This is the three-footed trestle under a 1/32 model of a drone launcher. It stands loose on a shelf and carries a rail and an elevating strut. 300 are needed a year.

Datum: floor level, midway between the rear feet; x forward, y left, z up.

- **Rail hinge:** axis along y at x 0, z 20.4. Two rail bars, each from 6.8 to 8.6 mm off centre, come down from above. Their outer faces have blind seats 1.4 mm wide and 0.8 mm deep, open below.
- **Strut foot:** pivot at x 47.3, z 6.1. The foot is 2.5 mm wide, with a 1.0 mm pin slot open below and a 0.9 mm slot along its middle.
- **Load:** the whole model weighs 0.13 N, with its centre of mass at x 19, z 43. It must stand at 10° of tilt in any direction.
- **Room:** 65 mm overall width.
- **Look:** tubular steelwork, indoors.

Tilt sets the feet. Rear pads 47 mm apart and a front pad at x 46.5 leave the centre of mass 12.4 mm inside the nearest edge, which gives atan(12.4/43) = 16°. The pads reach 54.5 mm overall.

At 300 a year a mould doesn't pay for such an open lattice, so it is resin-printed standing, with supports under pads and tubes.

Each rail bar drops between two 0.6 mm cheeks that stand 2.0 mm apart, 0.1 mm clear on each side. A 1.2 mm stub pin on the outer cheek enters the bar's seat. Chamfers of 0.3 mm lead the bars in.

In front, a 0.8 mm pin spans two cheeks 2.7 mm apart. The lower tube ends in a 0.7 mm flat that holds the pin at mid-span and fits the foot's middle slot. Cones blend the 1.8 mm tubes into their flat ends.

CAD program (FreeCAD, mm):

```python
"""Base."""

import math
import FreeCAD as App
import Part
from FreeCAD import Vector

GAP = 0.1  # glue line on each side of the rail bars and the strut's foot, between their cheeks: 0.2 in all, a push fit for prints
LEAD_IN = 0.3  # chamfer on every peg and cheek
PEG_D, PEG_L = 1.1, 1.1
WALL = 0.6  # free-standing plates, cheeks and ribs
EDGE_BREAK = 0.15
STEP = 0.1  # how far a feature is let into, or stands back from, the one that carries it
BOLT_D, BOLT_H = 1.4, 0.4  # hexagon heads at the pivots, across corners
STUD_D, STUD_H = 0.6, 0.3  # small hexagon heads
HINGE_Z = 20.4  # the rail's hinge
FOOT_PIVOT = (47.3, 6.1)  # the strut's foot: x, z
FRONT_PAD_X, REAR_PAD_Y = 46.5, 23.5
TUBE_D, LEG_D, BRACE_D, TIE_D = 1.8, 1.7, 1.5, 1.4
DISH_PROFILE = [  # radius, z, rounding of that corner
    (0, 0, 0), (3.1, 0, 0.8), (3.75, 0.9, 0.6), (3.75, 1.6, 0.3), (3.15, 1.6, 0.2), (2.7, 0.9, 0), (2.3, 0.9, 0), (1.6, 1.85, 0),
    (1.85, 1.85, 0.2), (1.85, 2.45, 0.2), (0.8, 2.45, 0), (0.8, 3.7, 0), (0, 3.7, 0),
]
DISH_STUDS, DISH_STUD_R, DISH_STUD_Z = 4, 1.25, 2.45
POST_D, POST_Z = 2.2, (3.25, 8.1)
SILL_Z, TOP_TUBE_Z, TOP_TUBE_D, COLLAR_D = 5, 17.2, 1.9, 2.2
LEG_FOOT_Z, BRACE_Y = 5.8, (0.3, 8)
CHEEK_R = (1.2, 0.9)  # round the top tube and round the hinge
CHEEK_RIB = [(0, -0.6), (1.2, -0.6), (1.2, 0), (0.3, 2.3), (0, 2.3)]  # out from the cheek, up from the top tube
HINGE_PIN_D, HINGE_PIN_L, FOOT_PIN_D = 1.2, 0.8, 0.8
FLAT_T, FLAT_H, TAPER_L = 0.7, 1.6, 2.7  # flattened tube ends, and the cones that blend into them
UPPER_FLATS, LOWER_FLATS = (6.7, 2.6), (3, 2.6)
TIE_X = (14, 30.7)
KEEL_PIVOT_X, KEEL_LUG_R = 1.8, (0.85, 0.8)  # where the lower tube meets the sill
SHOE, SHOE_DROP, SHOE_TILT, FRONT_CHEEK_R = (2.6, 4, 0.7), 2.3, 14, (1, 0.9)  # plate under the front cheeks
SWIVEL_D, SWIVEL_L, SWIVEL_Z = 1.4, 2.6, 3.3  # bolted barrel between that plate and the front pad
RAIL_Y = 8.6
BAR_W = 1.8
RAIL_INNER_Y = RAIL_Y - BAR_W
STRUT_W = 2.5
HINGE = Vector(0, 0, HINGE_Z)
FOOT = Vector(FOOT_PIVOT[0], 0, FOOT_PIVOT[1])
KEEL_PIVOT = Vector(KEEL_PIVOT_X, 0, SILL_Z)
SIDES = (1, -1)
X, Y, Z = Vector(1, 0, 0), Vector(0, 1, 0), Vector(0, 0, 1)


def polygon(points):
    return Part.Face(Part.makePolygon(points + points[:1]))


def line(a, b):
    return Part.LineSegment(a, b).toShape()


def arc(a, b, c):
    return Part.Arc(a, b, c).toShape()


def rod(a, b, d):
    a, b = Vector(a), Vector(b)
    return Part.makeCylinder(d / 2, (b - a).Length, a, b - a)


def cross_rod(x, y, z, d):
    """A rod across the middle plane, from -y to y."""
    return rod((x, -y, z), (x, y, z), d)


def hex_head(at, way, d=STUD_D, h=STUD_H):
    """A head along y or z; two of its corners point along z or x."""
    at, way = Vector(at), Vector(way)
    corner = (X if way.z else Z) * (d / 2)
    return polygon([at + App.Rotation(way, 60 * i).multVec(corner) for i in range(6)]).extrude(way * h)


def peg(at, way, d=PEG_D, length=PEG_L, edge=LEAD_IN):
    at, way = Vector(at), Vector(way)
    pin = Part.makeCylinder(d / 2, length, at, way)
    end = at + way * length
    return pin.makeChamfer(edge, [e for e in pin.Edges if (e.CenterOfMass - end).Length < 1e-4])


def boss(at, way, d, length):
    """A round stub that enters nothing: its edge is only broken."""
    return peg(at, way, d, length, EDGE_BREAK)


def cheek(outline, y, thickness):
    """One side of a clevis: its inner face lies at y and has a lead-in all round; a positive thickness goes toward +y."""
    plate = outline.translated(Vector(0, y, 0)).extrude(Vector(0, thickness, 0))
    return plate.makeChamfer(LEAD_IN, [e for e in plate.Edges if abs(e.CenterOfMass.y - y) < 1e-4])


def tapered_lug(a, b, radii):
    """Two circles and the straight flanks between them, in the xz plane."""
    a, b, (ra, rb) = Vector(a[0], 0, a[1]), Vector(b[0], 0, b[1]), radii
    along = (b - a).normalize()
    angle = math.degrees(math.acos((ra - rb) / (b - a).Length))
    flanks = [App.Rotation(Y, s * angle).multVec(along) for s in SIDES]
    a0, a1 = [a + flank * ra for flank in flanks]
    b0, b1 = [b + flank * rb for flank in flanks]
    return Part.Face(Part.Wire([
        arc(a0, a - along * ra, a1),
        line(a1, b1),
        arc(b1, b + along * rb, b0),
        line(b0, a0),
    ]))


def dish():
    """A foot: dished pad, bolted flange and stem."""
    corners = [Vector(r, 0, z) for r, z, _ in DISH_PROFILE]
    stretches = []  # each corner as a point, or as the three points of its arc
    for i, (_, _, rounding) in enumerate(DISH_PROFILE):
        at = corners[i]
        if not rounding:
            stretches.append([at])
            continue
        back = (corners[i - 1] - at).normalize()
        ahead = (corners[(i + 1) % len(corners)] - at).normalize()
        half = back.getAngle(ahead) / 2
        setback = rounding / math.tan(half)
        middle = at + (back + ahead).normalize() * (rounding / math.sin(half) - rounding)
        stretches.append([at + back * setback, middle, at + ahead * setback])
    edges = []
    for i, stretch in enumerate(stretches):
        edges.append(line(stretches[i - 1][-1], stretch[0]))
        if len(stretch) == 3:
            edges.append(arc(*stretch))
    pad = Part.Face(Part.Wire(edges)).revolve(Vector(), Z, 360)
    stud = hex_head((DISH_STUD_R, 0, DISH_STUD_Z), Z)
    return pad.multiFuse([stud.rotated(Vector(), Z, (180 + 360 * i) / DISH_STUDS) for i in range(DISH_STUDS)])


def flattened_tube(a, b, flats):
    """A tube from pivot a to pivot b, pressed flat and rounded at both ends."""
    length, along = (b - a).Length, (b - a).normalize()
    start, end, tip = flats[0], length - flats[1], (FLAT_T - STEP) / 2
    tube = polygon([
        Vector(start, 0, 0), Vector(end, 0, 0), Vector(end, tip, 0),
        Vector(end - TAPER_L, TUBE_D / 2, 0), Vector(start + TAPER_L, TUBE_D / 2, 0), Vector(start, tip, 0),
    ]).revolve(Vector(), X, 360)
    flat = tapered_lug((0, 0), (length, 0), (FLAT_H / 2, FLAT_H / 2))
    flat = flat.translated(Vector(0, -FLAT_T / 2, 0)).extrude(Vector(0, FLAT_T, 0))
    place = App.Placement(a, App.Rotation(along, Y, along.cross(Y), "XYZ"))
    return tube.fuse(flat).transformed(place.toMatrix())


inner_y, outer_y, front_y = RAIL_INNER_Y - GAP, RAIL_Y + GAP, STRUT_W / 2 + GAP  # the cheeks' faces
outside_y = outer_y + WALL
top_end = HINGE + Vector(0, inner_y - WALL - FLAT_T / 2 + STEP, 0)
low_end = FOOT + Vector(0, front_y + WALL + FLAT_T / 2 - STEP, 0)
shoe = App.Placement(FOOT, App.Rotation(Y, SHOE_TILT)) * App.Placement(Vector(0, 0, -SHOE_DROP), App.Rotation())

# rear foot, post, leg and brace
left_side = [
    dish().translated(Vector(0, REAR_PAD_Y, 0)),
    boss((0, REAR_PAD_Y, POST_Z[0]), Z, POST_D, POST_Z[1] - POST_Z[0]),
    rod((0, REAR_PAD_Y, LEG_FOOT_Z), (0, outside_y, TOP_TUBE_Z), LEG_D),
    rod((0, BRACE_Y[0], SILL_Z), (0, BRACE_Y[1], TOP_TUBE_Z), BRACE_D),
]

# the hinge: two cheeks, collar, stub pin, rib and bolt
for y, thickness in ((inner_y, -WALL), (outer_y, WALL)):
    left_side.append(cheek(tapered_lug((0, TOP_TUBE_Z), (0, HINGE_Z), CHEEK_R), y, thickness))
rib = polygon([Vector(-WALL / 2, outside_y + y, TOP_TUBE_Z + z) for y, z in CHEEK_RIB])
left_side += [
    rod((0, inner_y - LEAD_IN, TOP_TUBE_Z), (0, outer_y + LEAD_IN, TOP_TUBE_Z), COLLAR_D),
    peg((0, outer_y, HINGE_Z), (0, -1, 0), HINGE_PIN_D, HINGE_PIN_L),
    rib.extrude(Vector(WALL, 0, 0)),
    hex_head((0, outside_y, HINGE_Z), (0, 1, 0), BOLT_D, BOLT_H),
]

# upper tube, bolted at both ends
left_side += [
    flattened_tube(top_end, low_end, UPPER_FLATS),
    hex_head(top_end, (0, -1, 0), BOLT_D, FLAT_T / 2 + BOLT_H),
    hex_head(low_end, (0, 1, 0), BOLT_D, FLAT_T / 2 + BOLT_H),
]

# front cheek, standing on the shoe
front_cheek = cheek(tapered_lug((shoe.Base.x, shoe.Base.z), FOOT_PIVOT, FRONT_CHEEK_R), front_y, WALL)
above_shoe = Part.makeBox(10, 10, 10, Vector(-5, -5, 0)).transformed(shoe.toMatrix())
left_side.append(front_cheek.common(above_shoe))

# lug for the lower tube
keel_lug = tapered_lug((0, SILL_Z), (KEEL_PIVOT_X, SILL_Z), KEEL_LUG_R)
left_side += [
    keel_lug.translated(Vector(0, FLAT_T / 2, 0)).extrude(Vector(0, WALL, 0)),
    hex_head(KEEL_PIVOT + Vector(0, FLAT_T / 2 + WALL, 0), (0, 1, 0), BOLT_D, BOLT_H),
]
left_side = left_side[0].multiFuse(left_side[1:]).removeSplitter()

shoe_plate = Part.makeBox(*SHOE, Vector(*SHOE) * -0.5).transformed(shoe.toMatrix())
base = left_side.multiFuse([
    left_side.mirror(Vector(), Y),
    cross_rod(0, REAR_PAD_Y, SILL_Z, TUBE_D),
    cross_rod(0, outside_y + BOLT_H, TOP_TUBE_Z, TOP_TUBE_D),
    *[cross_rod(*(top_end + (low_end - top_end) * (x / FOOT.x)), TIE_D) for x in TIE_X],
    flattened_tube(KEEL_PIVOT, FOOT, LOWER_FLATS),
    cross_rod(FOOT.x, front_y, FOOT.z, FOOT_PIN_D),
    shoe_plate,
    dish().translated(Vector(FRONT_PAD_X, 0, 0)),
    cross_rod(FRONT_PAD_X, SWIVEL_L / 2, SWIVEL_Z, SWIVEL_D),
    *[hex_head((FRONT_PAD_X, s * SWIVEL_L / 2, SWIVEL_Z), (0, s, 0)) for s in SIDES],
])

result = base.removeSplitter()
Part.show(result)
```
